- End fitting of a landing leg strut on a large drone; it pins the strut to an arm or to a foot.
- Datum: pin axis; plus runs along the strut.
- Pin: 8 mm, pushed in by hand in the field.
- Slots: 12.15 mm wide at the foot, 12.2 mm at the arm. The slot's floor is at least 12 mm behind the pin, and its ears reach up to 25 mm along the strut.
- Strut: aluminium tube 40 × 1.5 mm. It starts at 50.
- A 5 mm cross pin passes the tube at 80, parallel to the 8 mm pin.
- Load: 1.1 kN along the strut in a firm landing, with steady rotor vibration.
- Rain and mud. 240 a year.

The load is modest; what matters is a joint that goes together easily and a bond that lasts. I turn the piece from 6061 bar and mill two flats, which leave a tongue 12 mm thick for the slots. The eye is 20 mm wide with bevelled corners, so it turns in front of the slot's floor with 0.8 mm to spare. The tongue runs to 32 mm, past the ears, before the body swells to the tube's 40 mm.

Both mouths of the pin hole are opened to 9.6 mm, so a pin finds its way. That leaves 10.4 mm of bearing length: 1,100/(8 × 10.4) = 13 MPa.

The plug is 36.8 mm across and 60 mm long, with 0.1 mm of glue all round. The bond sees under 0.2 MPa, and the cross pin backs it. A 31 mm bore, 52 mm deep, lightens the plug.

The model, in CadQuery:

```python
"""Upper strut end."""

import cadquery as cq

UPPER_TUBE = (40, 1.5)
CROSS_PIN = 5
CROSS_PIN_AT = 30
EYE_D, TONGUE_T, TONGUE_L, END_L, PLUG_L, GLUE_GAP = 20, 12, 32, 50, 60, 0.2
PIN_D = 8
PIN_MOUTH = 9.6


def strut_end_outlines(tube):
    """From the eye's end to the collar, from the plug's end to the collar, and the bore that lightens the plug."""
    diameter, wall = tube
    eye, plug = EYE_D / 2, diameter / 2 - wall - GLUE_GAP / 2
    return ([(eye - 5, -eye), (eye, 5 - eye), (eye, TONGUE_L + 2), (diameter / 2, END_L - 4), (diameter / 2, END_L)],
            [(plug - 1, END_L + PLUG_L), (plug, END_L + PLUG_L - 1), (plug, END_L), (diameter / 2, END_L)], diameter - 2 * wall - 6)


tube = UPPER_TUBE

head, plug, bore = strut_end_outlines(tube)
end = (
    cq.Workplane("XZ")
    .polyline([(0, -EYE_D / 2)] + head + plug[-2::-1] + [(0, END_L + PLUG_L)])
    .close()
    .revolve(360, (0, 0, 0), (0, 1, 0))
    .copyWorkplane(cq.Workplane("XY", origin=(0, 0, END_L + PLUG_L)))
    .hole(bore, PLUG_L - 8)
    .copyWorkplane(cq.Workplane("XY", origin=(0, 0, TONGUE_L)))
    .pushPoints([(side * (TONGUE_T / 2 + 10), 0) for side in (-1, 1)])
    .rect(20, 40)
    .cutBlind(-60)
    .copyWorkplane(cq.Workplane("YZ", origin=(TONGUE_T / 2, 0, 0)))
    .cskHole(PIN_D, PIN_MOUTH, 90)
    .copyWorkplane(cq.Workplane("ZY", origin=(-TONGUE_T / 2, 0, 0)))
    .cskHole(PIN_D, PIN_MOUTH, 90)
    .copyWorkplane(cq.Workplane("YZ", origin=(tube[0] / 2, 0, END_L + CROSS_PIN_AT)))
    .hole(CROSS_PIN)
)

result = end
```
